A tracked robot needs an outer body against mud; an inner frame carries wheels and payload. Measure x from the middle, y along, z from the ground. The frame is 394 mm wide, rests at z = 52 and takes M6 screws from below at x = ±173, y = −372, −250, −25, 234. Through each side pass, at (y, z): a 58 mm boss with four 12 mm washers on a 75 mm circle (−310, 105); 23 mm collars (−70, 45 and 160, 70); a 26 mm collar (−105, 190); a 40 mm washer (302, 123) moving 15 back, 8 forward. Covers close top and ends, sloping 26° from y = ±269, z = 221. The panel, with its face at y = −390, is screwed on; the nose, with its face at y = 368 and a 45° bevel 40 mm high at its foot, is welded to the body. The lid's M4 screws sit at y = 0, ±185, z = 211. The floor bears a 12 kg battery and holds M5 studs at (±158, 15 and 195) and (±60, −343), and M4 posts at (0, −312), (0, −180), (±87, −53). Sprocket rims turn at x = ±212. Rain gets in. 100 a year.

Since the frame carries wheels and payload, this can be a skin: 2 mm 5052, laser cut and bent twice into a trough 404 mm wide, welded to the nose, then powder coated. That leaves 3 mm to the frame on each side and 10 mm to the sprocket rims. The floor's underside is at z = 50.

Whatever passes through the walls to the wheels gets at least 1.5 mm of play all round, so the skin is never clamped under an axle. The road collars' 26 mm openings begin only 3 mm above the bend and would distort in the brake, so they are drilled afterwards. The moving washer gets a 66 × 43 mm slot.

The floor screws hang the battery's weight on the frame; their 8 mm holes for M6 take up its welding scatter. Studs, posts and lid nuts are pressed into plain round holes, so no threads are cut in thin sheet. Six 6 mm holes drain the floor. The wall tops follow the covers' slopes and step down under the panel's lip.

CAD program (build123d, mm):

```python
"""Hull."""

import math
from build123d import *

SIDES = (-1, 1)  # left, right
HULL_X = 202  # outside of each wall
HULL_T, HULL_BEND = 2, 2
FLOOR_Z, SEAT_Z = 50, 221  # underside; top of the lips of panel and nose
FLOOR_TOP = FLOOR_Z + HULL_T
WALL_Z = FLOOR_TOP + HULL_BEND  # where the flat of the walls begins
SLOPE = 26
FACE_Y, KNEE_Z = -390, 162
NOSE_Y, NOSE_BEVEL = 368, 40  # the bevel keeps the nose inside the track's path on a step
HEEL_Y = NOSE_Y - NOSE_BEVEL + HULL_T * (1 - math.sqrt(2))  # where the floor meets the bevel
TAN = math.tan(math.radians(SLOPE))
CREST_Y = -FACE_Y - (SEAT_Z - KNEE_Z) / TAN  # where both slopes reach the seat
LIP_Y, LIP_PLAY = 224, 2  # the walls step down under the panel's lip
WALL_PLAY = 1.5
DRAIN_D, DRAINS = 6, [(s * 150, y) for s in SIDES for y in (-280, -150, 290)]
COVER_T = 2
COVER_BEND = 2
COVER_R = COVER_T + COVER_BEND
LID_SCREWS = [(y, 211) for y in (-185, 0, 185)]
GUARD_STUDS = [(s * 60, -343) for s in SIDES]
TUBE_Y = 234
MID_TUBE_Y = -25
TIE_YS = (-372, -250)
SHOE_YS = (MID_TUBE_Y, TUBE_Y)
FLOOR_HOLE = 8
FLOOR_SCREW_X = 173
FLOOR_SCREWS = [(s * FLOOR_SCREW_X, y) for y in TIE_YS + SHOE_YS for s in SIDES]
SPROCKET = (-310, 105, 85)
IDLER = (302, 123, 85)
RAISED = (-105, 190, 65)
ROAD = [(y, 70, 50) for y in (-70, 45, 160)]
B6202 = (15, 35, 11, 21.4)
B6004 = (20, 42, 12, 27)
SMALL_AXLE, BIG_AXLE = (24, 23, 21, B6202, 8), (27, 26, 26, B6004, 10)
TENSION = (-15, 8)  # travel of the idler
SLOT_WASHER = (40, 17, 6)  # DIN 7349 M16, bridges the frame's slot and moves within the wall's
REDUCER_PCD = 75
BATTERY_Y = 105
STRAP_Y = 90
STUD_X = 158
STUDS = [(s * STUD_X, BATTERY_Y + t * STRAP_Y) for t in SIDES for s in SIDES]
PLATE_POSTS = [(0, -312), (0, -180), (-87, -53), (87, -53)]
STANDOFF_D, CLINCH_HOLE = {3: 4.2, 4: 7.1}, 5.4


def folded(plane, radius, thickness, *corners):
    """Section of a bent sheet: corners on one of its faces, the metal on their left; radius is the inner one."""
    points = [Vector(c) for c in corners]
    ways = [(b - a).normalized() for a, b in zip(points, points[1:])]
    lefts = [Vector(-w.Y, w.X) for w in ways]
    pairs = list(zip(lefts[:1] + lefts, lefts + lefts[-1:]))
    other = [p + (a + b) * (thickness / (1 + a.dot(b))) for p, (a, b) in zip(points, pairs)]
    with BuildSketch(plane) as strip:
        Polygon(*[(p.X, p.Y) for p in points + other[::-1]], align=None)
        for near, far, (a, b) in list(zip(points, other, pairs))[1:-1]:
            inner, outer = (far, near) if a.cross(b).Z > 0 else (near, far)
            fillet(strip.vertices().sort_by_distance(inner)[0], radius)
            fillet(strip.vertices().sort_by_distance(outer)[0], radius + thickness)
    return strip.sketch


def skin(y, depth=0):
    """Height of either slope at y, so far below its outer face."""
    return SEAT_Z - (abs(y) - CREST_Y) * TAN - depth / math.cos(math.radians(SLOPE))


def crest(z, depth):
    """How far from the middle either slope, so far below its outer face, reaches the height z."""
    return (skin(0, depth) - z) / TAN


def ring_of(pcd, count, start=0):
    return [(pcd / 2 * math.cos(a), pcd / 2 * math.sin(a)) for a in (math.radians(start + 360 * k / count) for k in range(count))]


HOUSING_HOLES = ring_of(REDUCER_PCD, 4, 45)
SLOT_AT, SLOT_TRAVEL = (IDLER[0] + sum(TENSION) / 2, IDLER[1]), TENSION[1] - TENSION[0]
ROAD_OPENING = SMALL_AXLE[1] + 2 * WALL_PLAY
WASHERS = {4: (9, 4.3, 0.8), 5: (10, 5.3, 1), 6: (12, 6.4, 1.6), 8: (16, 8.4, 1.6), 16: (30, 17, 3)}  # ISO 7089

front, back, top = FACE_Y + COVER_R, NOSE_Y - HULL_T, SEAT_Z - HULL_T
step, low = 5 - LIP_Y, top - LIP_PLAY
corner, washer = WASHERS[6][0] / 2 + WALL_PLAY + 1, SLOT_WASHER[0] + 2 * WALL_PLAY
with BuildPart() as hull:
    trough = folded(Plane.XZ.offset(-NOSE_Y), HULL_BEND, HULL_T, (-HULL_X, SEAT_Z), (-HULL_X, FLOOR_Z), (HULL_X, FLOOR_Z), (HULL_X, SEAT_Z))
    extrude(trough, NOSE_Y - FACE_Y, dir=(0, -1, 0))
    with BuildSketch(Plane.YZ) as side:
        Polygon((front, FLOOR_Z), (HEEL_Y, FLOOR_Z), (HEEL_Y, WALL_Z), (HEEL_Y + 2 * HULL_BEND, WALL_Z + HULL_BEND),
                (back, FLOOR_TOP + back - HEEL_Y), (back, skin(back, HULL_T)), (crest(top, HULL_T), top), (step, top), (step - LIP_PLAY, low),
                (-crest(low, COVER_R), low), (front, skin(front, COVER_R)), align=None)
        fillet(side.vertices().filter_by_position(Axis.Y, FLOOR_Z + NOSE_BEVEL, SEAT_Z), HULL_BEND)
        with Locations(SPROCKET[:2]):  # the bearing housing with its four screws
            RectangleRounded(*[2 * (reach + corner) for reach in HOUSING_HOLES[0]], corner, mode=Mode.SUBTRACT)
        with Locations(*[wheel[:2] for wheel in ROAD]):
            Circle(ROAD_OPENING / 2, mode=Mode.SUBTRACT)
        with Locations(RAISED[:2]):
            Circle(BIG_AXLE[1] / 2 + WALL_PLAY, mode=Mode.SUBTRACT)
        with Locations(SLOT_AT):
            SlotOverall(SLOT_TRAVEL + washer, washer, mode=Mode.SUBTRACT)
        with Locations(*LID_SCREWS):
            Circle(CLINCH_HOLE / 2, mode=Mode.SUBTRACT)
    extrude(amount=HULL_X + 1, both=True, mode=Mode.INTERSECT)
    with BuildSketch(Plane.XY.offset(FLOOR_Z)):  # for clinch studs, standoffs, floor screws and rain
        for places, diameter in ((STUDS + GUARD_STUDS, 5), (PLATE_POSTS, STANDOFF_D[4]), (FLOOR_SCREWS, FLOOR_HOLE), (DRAINS, DRAIN_D)):
            with Locations(*places):
                Circle(diameter / 2)
    extrude(amount=HULL_T, mode=Mode.SUBTRACT)

result = hull.part
```
